Datum: middle of a rail profile's end, at its underside; x outward, y across, z up.

- Closes a belt-driven rail and carries its pulley. The same piece serves driven and idle ends.
- Profile: 40 wide, 38 high, with M3 threads at y ±13.5, z 4 and 34.5.
- Pulley: 26 across, 17.6 wide, entering from the profile's side. Its 8 mm shaft lies at x 25, z 23.
- Bearings: two, 16 x 5, with 18 mm flanges seated outward at y ±17.5. A 22 mm plug, 4.5 deep, covers each unused side.
- A gear plate, which holds the motor over the block, may sit on either side, at y ±22, with M3 screws at (x, z) = (8, 11), (8, 40.5) and (33, 11), 5 mm deep.
- The belt pulls 150 N toward the profile; the gear belt pulls the shaft 60 N upward, and the motor on its plate as much downward.
- The belt should be visible.
- Room: x to 56, but only to 47 below z 6, where the console stands; z from 0, on the frame, to 51, under the motor.
- 1200 a year, in dust.

Six blocks a machine make 1200 a year, enough for an extruded bar with the side outline: 46 high, with a round nose that reaches x = 50. Slices 44 mm wide are sawn off, milled from four sides and anodised. Both sides get the same bores and threads, so there are no left and right blocks.

The pocket is 19.4 wide and 39 deep. That leaves 0.9 mm beside the pulley and 1 mm beyond its rim. Bearing seats are bored to 15.99 for a press fit, with 22 mm recesses outside them for flange and plug.

Belt pull presses the block onto the profile, so four long M3 screws only locate it and carry the motor's weight. The gear belt's pull doesn't reach them, as shaft and motor are both held by the block. Their holes pass 2.1 mm outside the pocket. The lower heads sit in counterbores 2 mm deep, under the nose. The upper ones sit in a recess that starts at x = 36; as the pocket runs to 39, the recess opens into it and shows the belt.

The model, in CadQuery:

```python
"""End block."""

import cadquery as cq

RAIL_PORTS = [(y, z) for y in (-13.5, 13.5) for z in (4, 34.5)]
BLOCK_L, BLOCK_W, BLOCK_H, NOSE_X, NOSE_Z, NOSE_R = 38, 44, 46, 35.5, 19.5, 14.5
BROW_W, BROW_Z = 35, (31, 42)  # the recess above the nose
AXIS_X, AXIS_Z, BLOCK_SEAT = 25, 23, 36
BLOCK_POCKET, RECESS_D, RECESS_Y = (19.4, 32, 39), 22, 17.5
BLOCK_TAPS = [(-17, -12), (-17, 17.5), (8, -12)]  # about the pulley's axis
BEARING_SEAT = 15.99  # N7 for an F688
THREAD_PITCH = {3: 0.5, 4: 0.7, 5: 0.8, 6: 1, 8: 1.25, 12: 1.75}
TAP_DRILL = {3: 2.5, 4: 3.3, 5: 4.2, 6: 5, 8: 6.8, 12: 10.2}


def tap(face, points, d, depth):
    """Blind tapped holes, drilled three pitches deeper."""
    thread = face.pushPoints(points).circle(d / 2).extrude(depth)
    drilled = face.pushPoints(points).circle(TAP_DRILL[d] / 2).extrude(depth + 3 * THREAD_PITCH[d])
    return thread.union(drilled)


wide, high, deep = BLOCK_POCKET
nose = (
    cq.Workplane("XZ", origin=(NOSE_X, BLOCK_W / 2, NOSE_Z))
    .circle(NOSE_R)
    .extrude(BLOCK_W)
)
pocket = (
    cq.Workplane("YZ", origin=(0, 0, AXIS_Z))
    .rect(wide, high)
    .extrude(deep)
    .edges("|X")
    .fillet(5.2)
)
block = (
    cq.Workplane("XY")
    .box(BLOCK_L, BLOCK_W, BLOCK_H, centered=(False, True, False))
    .edges("|Y")
    .fillet(1.5)
    .union(nose)
    .cut(pocket)
)

# bearing seat and recess, with a chamfer on the mouth of each bore
bore = (
    cq.Workplane("XY", origin=(AXIS_X, 0, AXIS_Z))
    .polyline([
        (0, 0),
        (BEARING_SEAT / 2, 0),
        (BEARING_SEAT / 2, RECESS_Y - 0.3),
        (BEARING_SEAT / 2 + 0.3, RECESS_Y),
        (RECESS_D / 2, RECESS_Y),
        (RECESS_D / 2, BLOCK_W / 2 - 0.4),
        (RECESS_D / 2 + 0.4, BLOCK_W / 2),
        (0, BLOCK_W / 2),
    ])
    .close()
    .revolve(360, (0, 0, 0), (0, 1, 0))
)
side = cq.Workplane("XZ", origin=(AXIS_X, BLOCK_W / 2, AXIS_Z))
taps = tap(side, BLOCK_TAPS, 3, 6)
for tool in (bore, taps):
    block = block.cut(tool).cut(tool.mirror("XZ"))

screws = cq.Workplane("YZ").pushPoints(RAIL_PORTS).circle(3.4 / 2).extrude(BLOCK_SEAT)
heads = (
    cq.Workplane("YZ", origin=(BLOCK_SEAT, 0, 0))
    .pushPoints(RAIL_PORTS[::2])
    .circle(5.8 / 2)
    .extrude(NOSE_X + NOSE_R - BLOCK_SEAT)
)
brow = (  # it seats the upper screws, and opens on the belt
    cq.Workplane("YZ", origin=(BLOCK_SEAT, 0, sum(BROW_Z) / 2))
    .rect(BROW_W, BROW_Z[1] - BROW_Z[0])
    .extrude(NOSE_R)
    .edges("|X")
    .fillet(2.7)
)

result = block.cut(screws).cut(heads).cut(brow)
```
